The last pinion of a servo's gear train sees the highest tooth load in it.

- It drives the output wheel: 33 teeth, module 0.5, 20°, shift -0.2, face 3.8 mm, axis 11.1 mm away. The reduction is 3:1, with 292 N between the teeth at stall.
- It turns on a steel pin of 1.99 mm, greased, at up to 240 rpm.
- Heights from the underside of the output wheel: below 0 is the end of another pinion, on which it may rest. A bush faces it at 6.8 mm. Float 0.15 mm.
- An aluminium wheel with a hub from 4.2 to 6.45 mm is pushed on from above and brings 0.81 N m. Its hole will be cut to suit, and it must not touch the bush.
- A cup 10.4 mm across turns on an axis 9.3 mm away.

Eleven teeth give the 3:1. A shift of +0.4 makes them stout: the root is 4.65 mm across, which leaves 1.3 mm of steel round a bore of 2.01 mm. The tip, at 6.8 mm, clears the cup by 0.7 mm.

At 292 N the flanks see an estimated 2,160 MPa. Only a hardened surface bears that, so the pinion is 16MnCr5, hobbed and case-hardened, with a tough core.

It is toothed from end to end, 6.65 mm long, which leaves the float under the bush. The upper 2.45 mm is turned down to 5.9 mm. There the tooth stubs enter the wheel, which drives them by their flanks, and the step is the wheel's seat. The end stands 0.2 mm out of the hub, so steel meets the bush and the aluminium doesn't.

The model, in CadQuery:

```python
"""Third pinion, drawn upside down: its upper end, where the wheel goes on, is at z = 0, and the underside of the output wheel at z = 6.65."""

import math
import cadquery as cq

DECK_UNDER = 22.6


class Gear:
    def __init__(self, module, teeth, shift, tip_d, backlash):
        self.module = module
        self.teeth = teeth
        self.shift = shift
        self.tip_d = tip_d
        self.backlash = backlash  # comes off the tooth's thickness

    @property
    def root_d(self):
        return self.module * (self.teeth - 2.5 + 2 * self.shift)


class Compound_gear:
    """A wheel that is pressed on the turned-down teeth of its pinion."""
    def __init__(self, wheel, face, pinion, shank_d, pilot_d):
        self.wheel = wheel
        self.face = face
        self.pinion = pinion
        self.shank_d = shank_d
        self.pilot_d = pilot_d


class Bush:
    """A knurled brass bush, and the boss that it is pressed into."""
    def __init__(self, d, length, boss_d):
        self.d = d
        self.length = length
        self.boss_d = boss_d


PRESSURE_ANGLE = 20
PINION_PLAY = 0.01
FINE_PLAY = 0.04
THIRD_PLAY = 0.03
FINE_PINION, FINE_WHEEL = Gear(0.3, 11, 0.45, 4.1, PINION_PLAY), Gear(0.3, 51, -0.45, 15.6, FINE_PLAY)  # the first two meshes
FIRST = Compound_gear(FINE_WHEEL, 0.8, FINE_PINION, 3.5, 3)
SECOND = Compound_gear(FINE_WHEEL, 1.3, Gear(0.4, 9, 0.5, 4.7, PINION_PLAY), 4, 3.3)
THIRD = Compound_gear(Gear(0.4, 37, -0.24, 15.4, THIRD_PLAY), 3.1, Gear(0.5, 11, 0.4, 6.8, PINION_PLAY), 5.9, 5)
OUTPUT_FACE = 3.8
END_FLOAT, GEAR_GAP = 0.15, 0.4  # each gear stands on its seat and can rise by END_FLOAT, which leaves 0.25 between any two that overlap
PROUD = 0.2  # of a pinion beyond its wheel: only the pinions' ends bear
EDGE = 0.1
BORE_MOUTH = 0.15
GEAR_BORE = 2.01
LONG_BUSH, SHORT_BUSH = Bush(5, 2.2, 7.6), Bush(4, 1.3, 6.2)  # for the middle pin; for the second gear
FIRST_PINION_Z = DECK_UNDER + LONG_BUSH.length
FIRST_WHEEL_Z = FIRST_PINION_Z + PROUD
SECOND_WHEEL_Z = FIRST_WHEEL_Z + FIRST.face + GEAR_GAP
OUTPUT_Z = SECOND_WHEEL_Z + SECOND.face + GEAR_GAP  # here the third pinion stands on the first, too
THIRD_WHEEL_Z = OUTPUT_Z + OUTPUT_FACE + GEAR_GAP
UPPER_BEARING_Z = THIRD_WHEEL_Z + THIRD.face + GEAR_GAP
BUSHES_TOP = UPPER_BEARING_Z + SHORT_BUSH.length
THIRD_PINION_TOP = BUSHES_TOP - LONG_BUSH.length - END_FLOAT
THIRD_HUB = THIRD_PINION_TOP - PROUD - THIRD_WHEEL_Z


def polar(r, angle):
    return r * math.cos(angle), r * math.sin(angle)


def flank(gear, inner_d, outer_d):
    """Radius and half angle of a tooth from inner_d to outer_d; under the base circle it is radial."""
    alpha = math.radians(PRESSURE_ANGLE)
    base = gear.module * gear.teeth / 2 * math.cos(alpha)
    involute = lambda a: math.tan(a) - a
    at_base = (math.pi / 2 + 2 * gear.shift * math.tan(alpha) - gear.backlash / gear.module) / gear.teeth + involute(alpha)
    radii = [base + (outer_d / 2 - base) * f for f in (0, 0.25, 0.6, 1)]
    curve = [(r, at_base - involute(math.acos(min(1, base / r)))) for r in radii]
    return [(inner_d / 2, at_base)] + curve


def toothed(gear, outer_d):
    """The outline of a spur gear, with a tooth on +x."""
    points = flank(gear, gear.root_d, outer_d)
    (root_r, root_half), (tip_r, _), pitch = points[0], points[-1], math.tau / gear.teeth
    outline = cq.Workplane("XY").moveTo(*polar(root_r, -root_half))
    for middle in (k * pitch for k in range(gear.teeth)):
        rising = [polar(r, middle - half) for r, half in points]
        falling = [polar(r, middle + half) for r, half in reversed(points)]
        outline = (
            outline.lineTo(*rising[1])
            .spline(rising[2:], includeCurrent=True)
            .threePointArc(polar(tip_r, middle), falling[0])
            .spline(falling[1:-1], includeCurrent=True)
            .lineTo(*falling[-1])
            .threePointArc(polar(root_r, middle + pitch / 2), polar(root_r, middle + pitch - root_half))
        )
    return outline.close()


def turned(profile):
    """A round piece, from the (radius, height) corners of its half section."""
    return cq.Workplane("XZ").polyline(profile).close().revolve(360, (0, 0, 0), (0, 1, 0))


def pinion_outline(stage, length, shank):
    """A pinion's turned outside as (radius, height), from the shank's end."""
    tip_r, shank_r = stage.pinion.tip_d / 2, stage.shank_d / 2
    return [(shank_r - 0.15, 0), (shank_r, 0.15), (shank_r, shank), (tip_r, shank), (tip_r, length - EDGE), (tip_r - EDGE, length)]


def pinion(stage, length, shank):
    """A steel pinion, toothed from end to end and turned down where it enters its wheel; its bore has a lead-in at both ends."""
    r = GEAR_BORE / 2
    blank = turned([(r, BORE_MOUTH), (r + BORE_MOUTH, 0), *pinion_outline(stage, length, shank), (r + BORE_MOUTH, length), (r, length - BORE_MOUTH)])
    return toothed(stage.pinion, stage.pinion.tip_d + 0.02).extrude(length).intersect(blank)


THIRD_PINION = (THIRD, THIRD_PINION_TOP - OUTPUT_Z, THIRD_HUB + PROUD)

result = pinion(*THIRD_PINION)
```
